- A shoe that presses on the tread of a 200 mm wheel as a parking brake.
- Datum: the shoe's back, z = 0; the wheel lies toward −z, its axle along x.
- Two lining strips, 30 wide and 3 thick, are glued on the wheel's side. Each covers 7 to 26° from the middle, round the axle.
- With the brake on, the axle's centre is at z = −110.
- A spring cylinder pushes at the middle with 1,400 N. Its rod takes a shoulder screw: shoulder 12 across and 4 long, head 18 across and 3 high.
- The rod must carry no side load. The drag of 700 N goes to the brake bar, a plate 80 wide in y and 8 thick.
- With the brake off, the bar's near face is at z = 2; the shoe then moves 4 toward the wheel.
- Dust and water. 40 a year.

The drag must bypass the rod, so the shoe straddles the brake bar. Two horns, 12 high, stand at the bar's edges with 0.25 mm of play each side. With the brake on they still overlap the bar by 6 mm. Each is 8.75 thick; 700 N at its very tip bends it with 700 × 12 / 383 = 22 MPa.

The middle is weaker: the hole and the counterbore leave it a section modulus of 93 mm³. Each lining carries 700 N, 28 mm out, so the spring bends the shoe there with 700 × 28 / 93 = 211 MPa each time the brake goes on.

Aluminium 6061-T6 yields at 240 MPa, which is too close. The shoe must be of 7075-T6, which yields at about 460, milled from 30 mm square bar. The shoe is 98 long. Its hollow has a radius of 103, so the 3 mm linings finish at the wheel's 100.

The 13 mm hole clears the screw's shoulder. A 20 mm counterbore leaves a web of 3.8 under the 4 mm shoulder, so the shoe floats by 0.2 and can settle on the wheel. The screw's head ends level with the hollow's crown, 3 mm short of the tread. The linings start outside the counterbore and end before the hollow does.

The model, in CadQuery:

```python
"""Brake pad."""

import cadquery as cq

CLEAR = {4: 4.5, 5: 5.5, 6: 6.6, 8: 9, 10: 11, 12: 13}  # clearance holes
WHEEL_D = 200
BRAKE_BAR_W = 80
BRAKE_PAD_L, BRAKE_PAD_W, BRAKE_PAD_H, BRAKE_PAD_STOCK, HORN_H, HORN_PLAY = 98, 30, 7, 30, 12, 0.25  # a lined shoe whose horns hand the drag to the brake bar
LINING_T = 3
PAD_SCREW, PAD_FLOAT, PAD_COUNTERBORE = (4, 3, 14), 0.2, 20  # shoulder, head and thread lengths; the shoe floats on the shoulder
SHOE_R = WHEEL_D / 2 + LINING_T

pad = (
    cq.Workplane("XY", origin=(0, 0, HORN_H - BRAKE_PAD_STOCK))
    .box(BRAKE_PAD_W, BRAKE_PAD_L, BRAKE_PAD_STOCK, centered=(True, True, False))
)
pad = pad.cut(
    cq.Workplane("XY").rect(BRAKE_PAD_W, BRAKE_BAR_W + 2 * HORN_PLAY).extrude(HORN_H)
)
pad = pad.cut(
    cq.Workplane("YZ", origin=(0, 0, -BRAKE_PAD_H - SHOE_R))
    .circle(SHOE_R)
    .extrude(BRAKE_PAD_W, both=True)
)
pad = pad.cut(
    cq.Workplane("XY").circle(CLEAR[12] / 2).extrude(BRAKE_PAD_STOCK, both=True)
)
pad = pad.cut(
    cq.Workplane("XY", origin=(0, 0, PAD_FLOAT - PAD_SCREW[0]))
    .circle(PAD_COUNTERBORE / 2)
    .extrude(-BRAKE_PAD_H)
)

result = pad
```
